Behind the knuckles of a prosthetic hand, four finger drives stand open at the top. A guard should close them in and continue the back cover. Axes: x out of the back, y towards the thumb, z towards the fingers.

- Knuckle axes: x 0; y 27, 9, −9, −27; z 80, 82, 78, 73.
- Each drive rises 7.5 mm above its knuckle and reaches x 16.1; its motor, from 7 mm below the knuckle, reaches x 17.6.
- The little finger, fully open, comes down to 9.7 mm above its knuckle; the others stay higher.
- The back cover is 79 mm wide and reaches x 19 (20.6 in the middle). It ends 0.2 mm below a line from x 9.5, z 61 to x 17, z 70.
- Fixing: only two of the cover's M2 screws, at y −18, z 53 and y 18, z 59. There, 2 mm is free between chassis (x 7.5) and cover. Neighbouring motors leave 6 mm between them; higher up, screw heads reach x 12.5.
- It should match the silvery metal posts beside it. 60 a year.

Only 2.2 mm lies between the little finger's drive and the open finger above it. The guard's top therefore sits 8.9 mm above each knuckle with its underside near 7.8 mm, which leaves clearance on both sides. The top line steps from finger to finger because the knuckles do, and the back edge rolls over towards each finger.

Sintered PA12 makes this stepped shell in one piece without a tool. The wall is 1.4 mm, and 1.1 mm on top. Where the rolled edge steps from one finger to the next it thins to 0.7 mm, about the least that sinters soundly; these strips are under 3 mm high and held all round. Tumbling smooths it, and grey paint matches it to the posts.

With no screws of its own, the guard stands on two legs. Each ends in a foot 2 mm thick and 5.4 mm across, which fits between the motors and is clamped under the back cover by the cover's own screw. Above the foot the leg is a web only 1.2 mm thick. It steps out to x 12.9 before it reaches the drives, and so passes over their screw heads.

The part in build123d (millimetres):

```python
"""Knuckle guard."""

from functools import cache
from math import acos, sin, sqrt, tan
from build123d import *

ADD, CUT, KEEP = Mode.ADD, Mode.SUBTRACT, Mode.INTERSECT
X = Vector(1, 0, 0)
Y = Vector(0, 1, 0)
SIDES = (-1, 1)
PALM_HALF = 39.5
PALM_FLANK_R = 130
PALM_WIDEST_Z = 62
BACK_ROWS = [(-6, 14.8, 7), (6, 16.4, 8.5), (18, 18, 9.5), (30, 18.8, 9), (42, 19, 8.5), (54, 19, 7.2),  # z, height, corner
             (66, 19, 7.2), (78, 19, 8.5), (90, 19, 9), (102, 19, 9)]
BACK_WALL, BACK_CROWN = 1.4, 1.6
PLATE_X = 4.5
PLATE_T = 3.04
BACK_X = PLATE_X + PLATE_T
COVER_SCREWS = [(14.7, -18, 53), (14.7, 18, 59), (12.7, 0, 12)]
POSTS = [(-PALM_HALF, -31, 61, 83.5, -35.5, 67.5, 77.5), (-23, -13, 65, 84.5, -18, 70.5, 80.5), (-5, 5, 69.5, 89.5, 0, 75.5, 85.5),
         (13, 23, 71, 91, 18, 77, 87), (31, PALM_HALF, 69, 89.5, 35.5, 75.5, 85.5)]
RAIL_X = 10.9
FINGERS = {"index": (27, 80, "long", -7), "middle": (9, 82, "long", -4.5), "ring": (-9, 78, "long", -7.5), "little": (-27, 73, "short", -22)}


def palm_half(z):
    return PALM_HALF - PALM_FLANK_R + sqrt(PALM_FLANK_R**2 - max(PALM_WIDEST_Z - z, 0) ** 2)


def outline(corners):
    """A closed sketch through (u, v) or (u, v, corner radius)."""
    runs = []
    for before, corner, after in zip(corners[-1:] + corners[:-1], corners, corners[1:] + corners[:1]):
        at = Vector(corner[:2])
        if len(corner) == 2:
            runs.append([at])
            continue
        a, b = ((Vector(p[:2]) - at).normalized() for p in (before, after))
        half, r = acos(a.dot(b)) / 2, corner[2]
        runs.append([at + a * (r / tan(half)), at + (a + b).normalized() * (r / sin(half) - r), at + b * (r / tan(half))])
    with BuildSketch() as sketch:
        with BuildLine():
            for run, following in zip(runs, runs[1:] + runs[:1]):
                if len(run) == 3:
                    ThreePointArc(*run)
                Line(run[-1], following[0])
        make_face()
    return sketch.sketch.face()


def along_x(sketch, x0, x1, mode=ADD):
    """Extrudes a sketch drawn in (y, z)."""
    extrude(Plane.YZ.offset(x0) * sketch, x1 - x0, dir=X, mode=mode)


def along_y(sketch, y0, y1, mode=ADD):
    """Extrudes a sketch drawn in (x, z)."""
    extrude(Plane.XZ.offset(-y0) * sketch, y1 - y0, dir=Y, mode=mode)


def boss(at, way, d, length, mode=ADD, place=Location()):
    add(place * Solid.make_cylinder(d / 2, length, Plane(origin=at, z_dir=way)), mode=mode)


def bore(at, way, d, length, place=Location()):
    boss(at, way, d, length, CUT, place)


def block(xs, ys, zs, mode=ADD, place=Location()):
    low, size = zip(*((min(span), abs(span[1] - span[0])) for span in (xs, ys, zs)))
    add(place * Solid.make_box(*size, Plane(origin=low)), mode=mode)


@cache
def back_skin(inset=0):
    sections = []
    for z, high, corner in BACK_ROWS:
        half, top, r = palm_half(z) - inset, high - inset, corner - inset
        sections.append(Pos(0, 0, z) * outline([(BACK_X - inset, -half), (top, -half, r), (top + BACK_CROWN, 0, 150), (top, half, r), (BACK_X - inset, half)]))
    with BuildPart() as skin:
        loft(sections)
    return skin.part


def knuckle_line(inset):
    """All of the (y, z) plane under the top of the knuckle guard."""
    (y0, z0), (y1, z1), (y2, z2), (y3, z3) = sorted((y, z + 8.9 - inset) for y, z, *_ in FINGERS.values())
    return outline([(-45, -10), (45, -10), (45, z3), (y3 - 6, z3, 3), (y2 + 9.5 - inset, z2, 3), (y2 - 9.5 + inset, z2, 2),
                    (y1 + 7.8 + inset, z1), (y1 - 9.5 + inset, z1, 2), (y0 + 7.8 + inset, z0), (-45, z0)])


@cache
def back_body(inset=0):
    """The back of the hand, which rolls over toward each finger."""
    with BuildPart() as body:
        add(back_skin(inset))
        along_x(knuckle_line(0.8 * inset), 0, 30, KEEP)
        for y, z, *_ in FINGERS.values():
            roll = [(11 - inset / 2, z + 12 - inset), (17.8 - inset, z + 7.6 - inset / 2, 6), (21.5 - inset, z - 7), (30, z - 7), (30, z + 20), (11, z + 20)]
            reach = [side * (20 if side * y > 20 else 9 + 0.5 * inset) + y for side in SIDES]
            along_y(outline(roll), *reach, CUT)
    return body.part


def guard_line(gap):
    """All of the (x, z) plane under the seam between back cover and knuckle guard."""
    foot = POSTS[0][2] - gap
    return outline([(0, -10), (30, -10), (30, foot + 9), (17, foot + 9), (9.5, foot), (0, foot)])


with BuildPart() as room:
    add(back_body(BACK_WALL))
    for _, y, _ in COVER_SCREWS[:2]:
        block((RAIL_X + 2, 30), (y - 0.6, y + 0.6), (0, 100), CUT)
with BuildPart() as guard:
    add(back_body())
    add(room.part, mode=CUT)
    along_y(guard_line(0), -45, 45, CUT)
    for _, y, z in COVER_SCREWS[:2]:  # legs that the back cover's screws clamp
        leg = [(BACK_X, z), (BACK_X + 2, z), (BACK_X + 2, z + 3.2), (16.5, z + 4), (16.5, 74), (RAIL_X + 2, 74), (RAIL_X + 2, z + 12), (BACK_X, z + 10)]
        along_y(outline(leg), y - 0.6, y + 0.6)
        boss((BACK_X, y, z), X, 5.4, 2)
        bore((BACK_X, y, z), X, 2.3, 2)

result = guard.part
```
